- Purpose: keep the edge of a thin, domed plastic lid flat, so that its foam seal closes all the way round between one hinge and one latch.
- Datum: lid axis; z = 0 at this part's underside.
- Lid: its inside is a cone of 49 degrees to the level, 290 mm across at z = 0 and narrowing upward.
- Seal: a foam ring, 259 mm inside and 269 mm outside, sticks to the underside and pushes up with about 20 N.
- Hinge leaf: lies against the underside at the front, with two M2 screws 138 mm from the axis and 8 mm either side of the middle.
- Batteries stand up through the middle; their corners reach a radius of 124 mm.
- Damp air, outdoor temperatures.
- Yearly need: 500.

A thin dome bows between its two holding points, and a flat ring stops that with little mass. Phenolic laminate comes flat, and a router cuts the ring from 2 mm sheet without a tool of its own.

The bore is 258 mm. That passes the battery corners with 5 mm to spare and lies just inside the seal, so the foam is backed over its full width. The ring is then 15.7 mm wide, enough for the hinge screws too, which have 2.2 mm holes.

The outer edge is bevelled at 49 degrees to lie against the lid with a 0.1 mm glue line, so the bond is a face and not a line. A land 0.3 mm high is left at the bottom, 289.3 mm across, because a sharp laminate edge would chip.

The part in CadQuery (millimetres):

```python
"""Lid band."""

import math
import cadquery as cq

GLUE = 0.1
CLEAR = {2: 2.2, 3: 3.4, 4: 4.5}  # clearance holes by screw size
BODY_R = 175.5
FLANK_R = 58
SLOPE = 49  # of body and lid at the seam
SEAM_Z = 51
STEP_H = 1
LID_WALL = 1
SEAM_GAP = 0.9
BAND_BORE_D, BAND_T, BAND_LAND = 258, 2, 0.3  # keeps the edge flat between hinge and latch
HINGE_X = 150.5
KNUCKLE_D = 3.2
HINGE_SCREW_AT = 12.5
HINGE_SCREW_Y = 8


def sin(angle):
    return math.sin(math.radians(angle))


def cos(angle):
    return math.cos(math.radians(angle))


def tan(angle):
    return math.tan(math.radians(angle))


RIM_Z = SEAM_Z + STEP_H
SEAM_R = BODY_R - FLANK_R + (FLANK_R - SEAM_Z * cos(SLOPE)) / sin(SLOPE)
LID_Z = SEAM_Z + SEAM_GAP
BAND_Z = RIM_Z + KNUCKLE_D
LID_R = SEAM_R - SEAM_GAP / tan(SLOPE)
BAND_R = LID_R - (BAND_Z + BAND_LAND - LID_Z) / tan(SLOPE) - (LID_WALL + GLUE) / sin(SLOPE)
HINGE_SCREWS = [(HINGE_X - HINGE_SCREW_AT, y) for y in (-HINGE_SCREW_Y, HINGE_SCREW_Y)]


def turned(*points):
    """A solid of revolution about z from a closed outline of (radius, z)."""
    return cq.Workplane("XZ").polyline(points).close().revolve(360, (0, 0, 0), (0, 1, 0))


band = turned(
    (BAND_BORE_D / 2, 0),
    (BAND_R, 0),
    (BAND_R, BAND_LAND),
    (BAND_R - (BAND_T - BAND_LAND) / tan(SLOPE), BAND_T),
    (BAND_BORE_D / 2, BAND_T),
)
screw_holes = cq.Workplane("XY").pushPoints(HINGE_SCREWS).circle(CLEAR[2] / 2).extrude(BAND_T)

result = band.cut(screw_holes)
```
